We need 20,000 a year of the bracket that joins a shelf tray to a rear rack post, two per shelf, one on each side.

Measure from the inner face of the tray's side wall (x 0, outwards positive), the post's rear face (y 0, positive into the tray) and mid height (z 0), in mm with the bracket home. M6 post screws sit at x 12.75, z ±15.875; the ear may reach x 21.5 and be 43.65 high. The side wall starts at y 3.25. Deck and lip leave z ±19.8 free. The tray's rear wall ends at x -2.8, but at x -14.8 above z 14.5 and at x -9.8 below z -14.5. M5 studs with nuts stand at y 20, 70 and 100, z 0. Another bracket's tail is at y 392.

It must slide 280 out, still held by all three studs, and come right off with the nuts slack but in place. At full reach the ear carries 89 N vertically. Indoor air; it earths the tray.

Sliding off past fitted nuts calls for a slot that is open at the tail. It is 5.3 mm wide, and its closed end meets the first stud when the bracket is home.

The leg is 390 mm long, 2 mm short of its neighbour. At 280 mm out, 110 mm remains in the tray and the last stud is 10 mm from the tail. A flange along each edge makes the leg a channel 39.1 mm high, guided by deck and lip with 0.25 mm of play each side. The flanges are 9 mm wide and pass the rear wall with at least 0.8 mm to spare.

The strip is 2 mm S355MC. The slot splits the web into two strips 16.9 mm high: flanges ignored, 89 x 300 / (2 x 2 x 16.9² / 6) = 140 MPa, against 355.

The shape is symmetrical about mid height, so the same piece turned over fits the other side and one progressive die makes all 20,000. The edges are brushed, then zinc plated to conduct.

The model, in FreeCAD:

```python
"""Rear bracket. A channel that runs between deck and lip. Turned over, it serves the other side."""

import math

import FreeCAD as App
import Part
from FreeCAD import Vector

PANEL_W, EAR_H, EAR_CORNER = 482.6, 43, 3
RACK_PITCH_X, RACK_PITCH_Z = 465.1, 31.75
EAR_HOLE_L, EAR_HOLE_W = 9, 7
SHEET, STRIP = 1.2, 2  # tray, brackets
STRIP_R = 1.5 * STRIP
STRIP_FOLD = STRIP_R + STRIP
PLAY = 0.25  # above and below a bracket in the tray, before the coat
WIDTH = 442
HEIGHT = 42
LEG_SLOT_W = 5.3
REAR_STUDS = (20, 70, 100)
EAR_TIP = (PANEL_W - WIDTH) / 2 + SHEET
EAR_HOLE_X = (RACK_PITCH_X - WIDTH) / 2 + SHEET
REAR_LEG = 390
REAR_FLANGE = 9
LEG_TOP = HEIGHT / 2 - SHEET - PLAY  # the outside of a flange
LEG_CORNER = 2
RELIEF_W, RELIEF_Z = 3, LEG_TOP - STRIP_FOLD  # a flange's bend relief, and the centre of its round end

ORIGIN = Vector(0, 0, 0)
X, Y, Z = Vector(1, 0, 0), Vector(0, 1, 0), Vector(0, 0, 1)


def angle_section(heel, x_dir, y_dir, a, b):
    """A right-angled fold of the bracket strip, with its heel at the given point and legs a and b long."""

    def at(x, y):
        return heel + x_dir * x + y_dir * y

    inner = STRIP_FOLD - STRIP_R * math.sqrt(0.5)
    outer = STRIP_FOLD - STRIP_FOLD * math.sqrt(0.5)
    edges = [
        Part.LineSegment(at(STRIP_FOLD, 0), at(a, 0)),
        Part.LineSegment(at(a, 0), at(a, STRIP)),
        Part.LineSegment(at(a, STRIP), at(STRIP_FOLD, STRIP)),
        Part.Arc(at(STRIP_FOLD, STRIP), at(inner, inner), at(STRIP, STRIP_FOLD)),
        Part.LineSegment(at(STRIP, STRIP_FOLD), at(STRIP, b)),
        Part.LineSegment(at(STRIP, b), at(0, b)),
        Part.LineSegment(at(0, b), at(0, STRIP_FOLD)),
        Part.Arc(at(0, STRIP_FOLD), at(outer, outer), at(STRIP_FOLD, 0)),
    ]
    return Part.Face(Part.Wire([edge.toShape() for edge in edges]))


def slot_section(centre, along, across, length, width):
    """A slot with round ends, length overall."""
    end = along * ((length - width) / 2)
    tip = along * (length / 2)
    side = across * (width / 2)
    edges = [
        Part.LineSegment(centre - end - side, centre + end - side),
        Part.Arc(centre + end - side, centre + tip, centre + end + side),
        Part.LineSegment(centre + end + side, centre - end + side),
        Part.Arc(centre - end + side, centre - tip, centre - end - side),
    ]
    return Part.Face(Part.Wire([edge.toShape() for edge in edges]))


def edges_at(shape, middles):
    """The edges of a shape that have their middles at the given points."""
    return [
        edge
        for edge in shape.Edges
        if any(edge.CenterOfMass.distanceToPoint(middle) < 0.001 for middle in middles)
    ]


# ear toward +x, leg along +y
bracket = angle_section(
    Vector(-STRIP, -STRIP, -EAR_H / 2), X, Y, EAR_TIP + STRIP, REAR_LEG + STRIP
).extrude(Vector(0, 0, EAR_H))
ear_corners = [Vector(EAR_TIP, -STRIP / 2, z) for z in (-EAR_H / 2, EAR_H / 2)]
bracket = bracket.makeFillet(EAR_CORNER, edges_at(bracket, ear_corners))

# room for the flange, with its bend relief
relief_start = Vector(0, STRIP_R, RELIEF_Z)
relief_end = Vector(0, STRIP_R + RELIEF_W, RELIEF_Z)
relief_bottom = Vector(0, STRIP_R + RELIEF_W / 2, RELIEF_Z - RELIEF_W / 2)
relief_round = Part.Arc(relief_start, relief_bottom, relief_end).toShape()
relief_sides = Part.makePolygon(
    [
        relief_end,
        Vector(0, REAR_LEG + STRIP_R, RELIEF_Z),
        Vector(0, REAR_LEG + STRIP_R, EAR_H),
        Vector(0, STRIP_R, EAR_H),
        relief_start,
    ]
)
relief = Part.Face(Part.Wire([relief_round] + relief_sides.Edges)).extrude(Vector(-STRIP, 0, 0))
bracket = bracket.cut(relief).cut(relief.mirror(ORIGIN, Z))

# flange
flange_start = STRIP_R + RELIEF_W
flange = angle_section(
    Vector(0, REAR_LEG, LEG_TOP), -X, -Z, REAR_FLANGE, LEG_TOP
).extrude(Vector(0, flange_start - REAR_LEG, 0))
flange_corners = [Vector(-REAR_FLANGE, y, LEG_TOP - STRIP / 2) for y in (flange_start, REAR_LEG)]
flange = flange.makeFillet(LEG_CORNER, edges_at(flange, flange_corners))
bracket = bracket.fuse(flange).fuse(flange.mirror(ORIGIN, Z)).removeSplitter()

# rack holes
for z in (-RACK_PITCH_Z / 2, RACK_PITCH_Z / 2):
    rack_hole = slot_section(Vector(EAR_HOLE_X, 0, z), X, Z, EAR_HOLE_L, EAR_HOLE_W)
    bracket = bracket.cut(rack_hole.extrude(Vector(0, -STRIP, 0)))

# the slot is open at the tail, so that the bracket slides on and off its studs with the nuts in place
leg_slot = slot_section(
    Vector(0, REAR_LEG, 0), Y, Z, 2 * (REAR_LEG - REAR_STUDS[0]) + LEG_SLOT_W, LEG_SLOT_W
).extrude(Vector(-STRIP, 0, 0))
bracket = bracket.cut(leg_slot).removeSplitter()
mouth_corners = [Vector(-STRIP / 2, REAR_LEG, z) for z in (-LEG_SLOT_W / 2, LEG_SLOT_W / 2)]
result = bracket.makeFillet(LEG_CORNER, edges_at(bracket, mouth_corners))
Part.show(result)
```
